We need a tyre for a light classroom robot that drives on desks and smooth floors, climbs a 1 in 10 ramp and often spins on the spot.

The axle is 21.5 mm above the floor. The rim is 17.6 mm wide, with two cylindrical seats of 26 mm diameter. Between them stands a ridge of 28 mm diameter and 13 mm width, centred on the wheel's middle plane. On the inner side, the nearest fixed part of the chassis is 10.25 mm from that plane. On the outer side there's 18 mm.

Each wheel carries up to 3 N, and the motor can put in 0.085 N m. The tyre should go on by hand, without glue, and stay put. Order quantity is 10,000 a year.

Grip on smooth desks and a glue-free fit both call for rubber; this is natural rubber, pressed in a closed mould. The axle height sets the outside at 43 mm. A width of 19 mm leaves 0.75 mm to the chassis.

Two beads with a 25 mm bore stretch by 4 % onto the 26 mm seats. They are 13.2 mm apart, so they drop in on either side of the 13 mm ridge and can't creep sideways. To pass the ridge they stretch by 12 %, which hands can manage.

Between the beads the tyre is hollow, which saves rubber and lets the tread give. The tread wall is 2.9 mm thick. The crown falls 1.1 mm towards each shoulder, so the tyre runs on its middle and scrubs less when the rover spins. Eighteen wavy grooves, 2 wide and 1.2 deep, leave 1.7 mm of wall. A thin rib crosses them at the middle, where the mould parts.

The model, in FreeCAD:

```python
"""Tyre. A hollow tyre whose two beads sit beside the hub's ridge."""

import FreeCAD as App
import Part
from FreeCAD import Vector

WHEEL_D = 43
WHEEL_W = 19
CROWN_DROP, CROWN_HALF, SHOULDER_R = 1.1, 7.2, 18.2
TYRE_WALL, TYRE_MOUTH_R, TYRE_STRETCH = 2.9, 14.8, 0.5
GROOVES, GROOVE_W, GROOVE_DEPTH, GROOVE_WAVE, GROOVE_PHASE = 18, 2, 1.2, 0.9, 10
TREAD_RIB_W, TREAD_RIB_SINK = 0.8, 0.3
HUB_SEAT_R = 13
SIDES = (-1, 1)  # the tyre's two faces, along the axle (z)
ORIGIN, AXLE = Vector(0, 0, 0), Vector(0, 0, 1)


def arc(a, b, c):
    """An edge through three points."""
    return Part.Arc(a, b, c).toShape()


def polyline(*points):
    """Straight edges from point to point."""
    return Part.makePolygon(list(points)).Edges


def face(edges):
    """The flat face inside a closed ring of edges."""
    return Part.Face(Part.Wire(Part.sortEdges(edges)[0]))


def tread_groove():
    """One wavy groove across the tread at -x, parted by the middle rib."""
    r, reach = WHEEL_D / 2, WHEEL_W / 2 + 0.5
    x = 2 - SHOULDER_R
    edges = []
    for s in SIDES:
        for y in (-GROOVE_W / 2, GROOVE_W / 2):
            edges.append(arc(Vector(x, y, 0),
                             Vector(x, y - s * GROOVE_WAVE, s * reach * 0.45),
                             Vector(x, y + s * GROOVE_WAVE / 2, s * reach)))
        edges += polyline(Vector(x, (s * GROOVE_WAVE - GROOVE_W) / 2, s * reach),
                          Vector(x, (s * GROOVE_WAVE + GROOVE_W) / 2, s * reach))
    groove = face(edges).extrude(Vector(-6, 0, 0))

    # the carcass under the tread
    low = Vector(SHOULDER_R - 0.4, 0, -reach - 0.2)
    high = Vector(SHOULDER_R - 0.4, 0, reach + 0.2)
    floor = arc(low, Vector(r - GROOVE_DEPTH, 0, 0), high)
    sides = polyline(high, Vector(0, 0, reach + 0.2), Vector(0, 0, -reach - 0.2), low)
    carcass = face([floor] + sides).revolve(ORIGIN, AXLE, 360)
    rib = Part.makeCylinder(r - TREAD_RIB_SINK, TREAD_RIB_W, Vector(0, 0, -TREAD_RIB_W / 2))
    return groove.cut([carcass, rib])


r, half, bead = WHEEL_D / 2, WHEEL_W / 2, HUB_SEAT_R - TYRE_STRETCH
inner, roof = half - TYRE_WALL, r - TYRE_WALL
crown_r = (CROWN_HALF**2 + CROWN_DROP**2) / (2 * CROWN_DROP)

edges = [arc(Vector(r - CROWN_DROP, 0, -CROWN_HALF), Vector(r, 0, 0), Vector(r - CROWN_DROP, 0, CROWN_HALF))]
for s in SIDES:
    # the shoulder arc leaves the crown tangentially, so its centre is on the crown's radius
    start = Vector(r - CROWN_DROP, 0, s * CROWN_HALF)
    end = Vector(SHOULDER_R, 0, s * half)
    normal = (start - Vector(r - crown_r, 0, 0)).normalize()
    chord = start - end
    shoulder_r = chord.dot(chord) / (2 * chord.dot(normal))
    centre = start - normal * shoulder_r
    middle = centre + ((start - centre) + (end - centre)).normalize() * shoulder_r
    edges.append(arc(start, middle, end))
    edges += polyline(end,
                      Vector(TYRE_MOUTH_R, 0, s * half),
                      Vector(bead, 0, s * (inner + 1.3)),
                      Vector(bead, 0, s * inner),
                      Vector(roof - CROWN_DROP, 0, s * inner))
edges.append(arc(Vector(roof - CROWN_DROP, 0, -inner), Vector(roof, 0, 0), Vector(roof - CROWN_DROP, 0, inner)))

# the profile stands in a groove, so that the seam leaves the tread whole
profile = face(edges).rotated(ORIGIN, AXLE, GROOVE_PHASE)
tyre = profile.revolve(ORIGIN, AXLE, 360)

groove = tread_groove()
result = tyre.cut([groove.rotated(ORIGIN, AXLE, GROOVE_PHASE + i * 360 / GROOVES) for i in range(GROOVES)])
Part.show(result)
```
